Three flat motor leads, 8 mm wide and 3.6 mm thick as a stack, must be held fast where they enter a coil that winds and unwinds as a robot's wrist tilts ±130°. They lie against the front wall of a 9 mm wide slot in a plastic spool. Measured from that wall and from the slot's lower end, the back wall is 10.9 mm away at the bottom and 11.6 mm away at 7 mm up, where it ends and the spool is open above it; an M3 threaded insert faces upward at 7 mm, 16.6 mm from the front wall, and a fixed lid passes at 15.5 mm. The leads may be squeezed by 0.3 mm but not cut, a fitter must be able to free them, and 2,000 sets are built a year.

The slot's sloping back wall can turn a screw's pull into a squeeze, so this is a wedge with a tab. Its back follows the 1 in 10 slope, and its front stands 3.3 mm from the slot's wall when home, which presses the 3.6 mm stack by 0.3 mm.

The tab is 3 mm thick and stops 1 mm above the insert's face. The screw therefore pulls the wedge tight before the tab can bottom. Its hole is 3.8 mm, which lets the wedge find its own place.

It is moulded in PA6-GF30, which keeps the squeeze better than plain nylon. A pocket from above leaves walls of about 2 mm, so that the thick body does not sink. The lower front edge is rounded by 2 mm, to slide past the leads without cutting them. At 14.5 mm high it passes 1 mm under the lid, and once the lid is off, only one screw has to come out. Friction still holds the wedge on its 1 in 10 slope, so the fitter then draws it up with fine-nosed pliers on the pocket's rear wall, and the leads are free.

CAD program (build123d, mm):

```python
"""Lead wedge. y points up; the slot's front wall is at x = -14.6, its lower end at y = 51 and its middle at z = 0."""

import math
from collections import namedtuple
from build123d import *

DRAFT = 0.02
MOULD_DRAFT = 0.01
PITCH = {3: 0.5, 4: 0.7, 5: 0.8, 6: 1, 8: 1.25, 10: 1.5, 12: 1.75, 27: 2}
CLEAR = {3: 3.4, 4: 4.5, 5: 5.5, 6: 6.6, 8: 9, 10: 11, 12: 13.5}
CAP_HEAD = {3: (5.5, 2.5), 4: (7, 3), 5: (8.5, 4), 6: (10, 5), 8: (13, 6), 10: (16, 8), 12: (18, 10)}  # ISO 4762: head, key
WASHER = {4: (4.3, 9, 0.8), 5: (5.3, 10, 1), 8: (8.4, 16, 1.6), 10: (10.5, 20, 2)}  # ISO 7089, 300 HV
WRIST_LEFT = 57


def level(axis, at):
    return {"X": Plane.YZ.offset(at), "Y": Plane.XZ.offset(-at), "Z": Plane.XY.offset(at)}[axis[-1]]


def spot(axis, at, point=(0, 0)):
    return level(axis, at).from_local_coords(tuple(point[:2]))


def sign(way):
    return -1 if way[0] == "-" else 1


def heading(way):
    return Vector(*(sign(way) * (way[-1] == axis) for axis in "XYZ"))


def seat(way, at, point=(0, 0), x=None):
    """The place of a part whose own z points along way."""
    return Plane(spot(way, at, point), x_dir=x or ((0, 1, 0) if way[-1] == "X" else (1, 0, 0)), z_dir=heading(way)).location


def oblong(u0, u1, v0, v1, r):
    return [(u1 - r, v0 + r, r), (u1 - r, v1 - r, r), (u0 + r, v1 - r, r), (u0 + r, v0 + r, r)]


def arcs(circles, inset=0):
    """Start, middle and end of the band's arc on each circle."""
    leave = [math.atan2(b[1] - a[1], b[0] - a[0]) - math.acos((a[2] - b[2]) / math.dist(a[:2], b[:2])) for a, b in zip(circles, circles[1:] + circles[:1])]
    spans = [(leave[k - 1], (leave[k] - leave[k - 1]) % math.tau) for k in range(len(circles))]
    return [[(u + (r - inset) * math.cos(t + f * span), v + (r - inset) * math.sin(t + f * span)) for f in (0, 0.5, 1)] for (u, v, r), (t, span) in zip(circles, spans)]


def outline(circles, inset=0):
    with BuildSketch() as sketch:
        if len(circles) == 1:
            with Locations(circles[0][:2]):
                Circle(circles[0][2] - inset)
        else:
            bends = arcs(circles, inset)
            with BuildLine():
                for bend, following in zip(bends, bends[1:] + bends[:1]):
                    ThreePointArc(*bend)
                    Line(bend[2], following[0])
            make_face()
    return sketch.sketch


def polygon(corners):
    with BuildSketch() as sketch:
        with BuildLine():
            Polyline(*[c[:2] for c in corners], close=True)
        make_face()
        for corner in corners:
            if len(corner) > 2:
                fillet(sketch.vertices().sort_by_distance((*corner[:2], 0))[0], corner[2])
    return sketch.sketch


def pad(axis, shape, start, end, inset=0, mode=Mode.ADD):
    sketch = shape if isinstance(shape, Sketch) else outline(shape, inset)
    extrude(level(axis, start) * sketch, end - start, dir=heading(axis[-1]), mode=mode)


def drafted(axis, circles, levels, mode=Mode.ADD):
    """An outline carried through (height, inset) levels."""
    loft([level(axis, at) * outline(circles, inset) for at, inset in levels], ruled=True, mode=mode)


def parted(start, parting, end, inset=0, draft=DRAFT):
    """Levels with draft both ways from a parting."""
    return [(at, inset + draft * abs(at - parting)) for at in dict.fromkeys((start, parting, end))]


def moulded(axis, circles, root, tip, inset=0, mode=Mode.ADD, draft=MOULD_DRAFT):
    """A wall, boss or core pin that narrows from its root."""
    drafted(axis, circles, parted(root, root, tip, inset, draft), mode)


def turned(axis, profile, centre=(0, 0), mode=Mode.ADD):
    place = Plane(seat(axis[-1], 0, centre))
    section = Plane(place.origin, x_dir=place.x_dir, z_dir=-place.y_dir)
    revolve(section * polygon(profile), Axis(place.origin, place.z_dir), mode=mode)


class Holes(namedtuple("Holes", "way top floor d points kind name")):
    """kind: drill, tap, ream, or flat for a counterbore."""

    @property
    def drill(self):
        return {"tap": round(self.d - PITCH.get(self.d, 0) + 0.01, 1), "ream": round(self.d - 0.2, 1)}.get(self.kind, self.d)

    @property
    def drilled(self):
        return abs(self.top - self.floor) + {"tap": 2 * PITCH.get(self.d, 0), "ream": 1}.get(self.kind, 0)

    def solids(self):
        depth, r = abs(self.top - self.floor), self.drill / 2
        pilot = [(r, -self.drilled), (r, -depth)] if self.drill != self.d else []
        with BuildPart() as cut:
            turned("Z", [(0, -self.drilled - 0.6 * r * (self.kind != "flat")), *pilot, (self.d / 2, -depth), (self.d / 2, 0), (0, 0)])
        return [seat(self.way, self.top, point) * cut.part for point in self.points]


class Fix(namedtuple("Fix", "way seat face m length points")):
    """A set of cap screws: the heads bear at seat, and the thread begins at face."""

    def clear(self, name, floor=None):
        return Holes(self.way, self.seat, (self.face if floor is None else floor) - sign(self.way) * 0.5, CLEAR[self.m], self.points, "drill", name)

    def clear_from_behind(self, name):
        return Holes("+-"[self.way[0] == "+"] + self.way[1], self.face, self.seat + sign(self.way) * 0.5, CLEAR[self.m], self.points, "drill", name)

    def sunk(self, name, top):
        return Holes(self.way, top, self.seat, CAP_HEAD[self.m][0] + 1, self.points, "flat", name)

    def tapped(self, name, floor=None):
        tip = self.seat - sign(self.way) * (self.length + 2 * PITCH[self.m])
        return Holes(self.way, self.face, tip if floor is None else floor - sign(self.way) * 2.5 * PITCH[self.m], self.m, self.points, "tap", name)

    def places(self):
        return [seat(self.way, self.seat, point) for point in self.points]

    def on_washers(self):
        return self._replace(seat=self.seat + sign(self.way) * WASHER[self.m][2])


FLAT_LEADS, LEAD_W, LEAD_SQUEEZE = (1.3, 1.3, 1), 8, 0.3  # resolver, power and brake, earth
LEAD_GAP = sum(FLAT_LEADS) - LEAD_SQUEEZE
SPOOL_R = 11
CASSETTE_WALL = 1.5
CASSETTE_TOP = WRIST_LEFT + 11
COIL_TOP = CASSETTE_TOP - CASSETTE_WALL
JAW_X = -SPOOL_R - sum(FLAT_LEADS)
WEDGE_FOOT, WEDGE_SEAT, WEDGE_BACK = 51, 58, (-3.7, -3)
WEDGE_FIX = Fix("+Y", WEDGE_SEAT + 4, WEDGE_SEAT, 3, 8, [(2, 0)])


def wedge_pocket():
    with BuildPart() as pocket:
        moulded("Y", oblong(JAW_X + LEAD_GAP + 2, WEDGE_BACK[0] - 1.5, 1.8 - LEAD_W / 2, LEAD_W / 2 - 1.8, 0.8), COIL_TOP, WEDGE_FOOT + 2)
    return pocket.part


def holes(d, points, start, end, axis="Z"):
    with BuildSketch() as sketch:
        with Locations(*points):
            Circle(d / 2)
    pad(axis, sketch.sketch, start, end, mode=Mode.SUBTRACT)


face, top, tab, lean = JAW_X + LEAD_GAP, COIL_TOP - 1, WEDGE_SEAT + 1, 0.08
with BuildPart() as clamp:
    pad("Z", polygon([(face + lean, WEDGE_FOOT, 2), (WEDGE_BACK[0] - lean, WEDGE_FOOT), (WEDGE_BACK[1], WEDGE_SEAT), (WEDGE_BACK[1], tab), (6, tab), (6, WEDGE_FIX.seat),
                      (WEDGE_BACK[1], WEDGE_FIX.seat), (WEDGE_BACK[1] - lean, top), (face + lean, top), (face, tab)]), -LEAD_W, LEAD_W)
    drafted("Y", oblong(JAW_X, SPOOL_R, -LEAD_W / 2, LEAD_W / 2, 1), parted(WEDGE_FOOT, tab, top, draft=MOULD_DRAFT), Mode.INTERSECT)
    add(wedge_pocket(), mode=Mode.SUBTRACT)
    holes(CLEAR[WEDGE_FIX.m] + 0.4, WEDGE_FIX.points, tab, WEDGE_FIX.seat, "Y")

result = clamp.part
```
